One gear is to serve five places in a toy robot: two reduction stages in each wheel drive, and one in the gripper's gearbox. Each wheel stage must reduce 4:1.

It turns free on a fixed 2 mm steel pin. The pin's boss, up to 4.1 mm across, stands 0.9 mm above the plane of the gear's lower face; take that plane as z = 0. In the wheel drives a ten-tooth pinion drives it, module 0.5, profile shift +0.25, at 12.5 mm centre distance. It drives a 40-tooth gear, shift -0.25, also at 12.5 mm, which lies from z 3.0 to 5.5. Whatever sits above starts at z 6.0. In the gripper it is driven by 12 teeth, shift +0.25, at 13 mm and drives 44, shift -0.25, at 13.5 mm.

The fastest runs at 3,100 rpm. The most heavily loaded carries 0.047 N m when a motor stalls, for about a second. Greased, indoors. Yearly need: 500,000.

Two sets of teeth in one acetal moulding meet all five places, so one mould serves the whole 500,000. The large gear has 40 teeth and is 2.5 mm wide; the pinion has ten and is 3.3 mm wide, so it covers its mate from z 3.0 to 5.5 with some to spare.

The pinion is shifted by +0.25, which thickens its roots and reduces undercut, and the large gear by -0.25, which keeps the 12.5 mm centres. At a stall the pinion's tooth carries 0.047 / 0.0025 = 19 N. With a form factor of about 0.25 that is some 60 MPa, close to acetal's yield, so the stall case has to be tested.

A 5.2 mm recess, 1 mm deep, takes the pin's boss. The bore above it is 2.15 mm and 4.8 mm long, which keeps the gear upright. Between rim and hub the web is thinned to 1.5 mm, so that the teeth are not backed by a thick disc that sinks.

The part in CadQuery (millimetres):

```python
"""Compound gear."""

from math import acos, cos, degrees, pi, radians, sin, tan
import cadquery as cq

MODULE, SHIFT, PINION_Z, GEAR_Z = 0.5, 0.25, 10, 40
GEAR_W = 2.5
PINION_W = 3.3
PIN_D = 2
GEAR_RECESS = (5.2, 1)


def polar(length, angle):
    return length * cos(radians(angle)), length * sin(radians(angle))


def teeth(plane, module, count, shift=0, addendum=1, thinning=0.06):
    """The outline of an involute spur gear, 20 degrees, with a tooth on +x."""
    pitch, pressure = module * count / 2, radians(20)
    base, tip, root = pitch * cos(pressure), pitch + module * (addendum + shift), pitch - module * (1.25 - shift)

    def involute(a):
        return tan(a) - a

    def half(r):
        return degrees(
            (pi / 2 + 2 * shift * tan(pressure)) / count
            - thinning / pitch / 2
            + involute(pressure)
            - involute(acos(base / max(r, base)))
        )

    middle = (base + tip) / 2
    outline = plane
    for k in range(count):
        def spot(r, side):
            return polar(r, 360 * k / count + side * half(r))

        # the flanks run straight from the root to the base circle
        outline = outline.moveTo(*spot(root, -1)) if k == 0 else outline.lineTo(*spot(root, -1))
        outline = (
            outline.lineTo(*spot(base, -1))
            .threePointArc(spot(middle, -1), spot(tip, -1))
            .lineTo(*spot(tip, 1))
            .threePointArc(spot(middle, 1), spot(base, 1))
            .lineTo(*spot(root, 1))
        )
    return outline.close()


def turned(points):
    """Revolves a profile of (radius, z) about the gear's axis."""
    return cq.Workplane("XZ").polyline(points).close().revolve(360, (0, 0, 0), (0, 1, 0))


top = GEAR_W + PINION_W
wheel = teeth(cq.Workplane("XY"), MODULE, GEAR_Z, -SHIFT).extrude(GEAR_W)
groove = turned([(7.6 / 2, GEAR_W - 1), (15.6 / 2, GEAR_W - 1), (15.8 / 2, GEAR_W), (7.5 / 2, GEAR_W)])
pinion = teeth(
    cq.Workplane("XY", origin=(0, 0, GEAR_W)), MODULE, PINION_Z, SHIFT, addendum=0.92
).extrude(PINION_W)

# The recess, then the bore with a lead-in at its mouth, right through the pinion
lead = 0.3
bore_r = (PIN_D + 0.15) / 2
bore = turned([
    (0, 0),
    (GEAR_RECESS[0] / 2, 0),
    (GEAR_RECESS[0] / 2, GEAR_RECESS[1]),
    (bore_r + lead, GEAR_RECESS[1]),
    (bore_r, GEAR_RECESS[1] + lead),
    (bore_r, top),
    (0, top),
])

result = wheel.cut(groove).union(pinion).cut(bore)
```
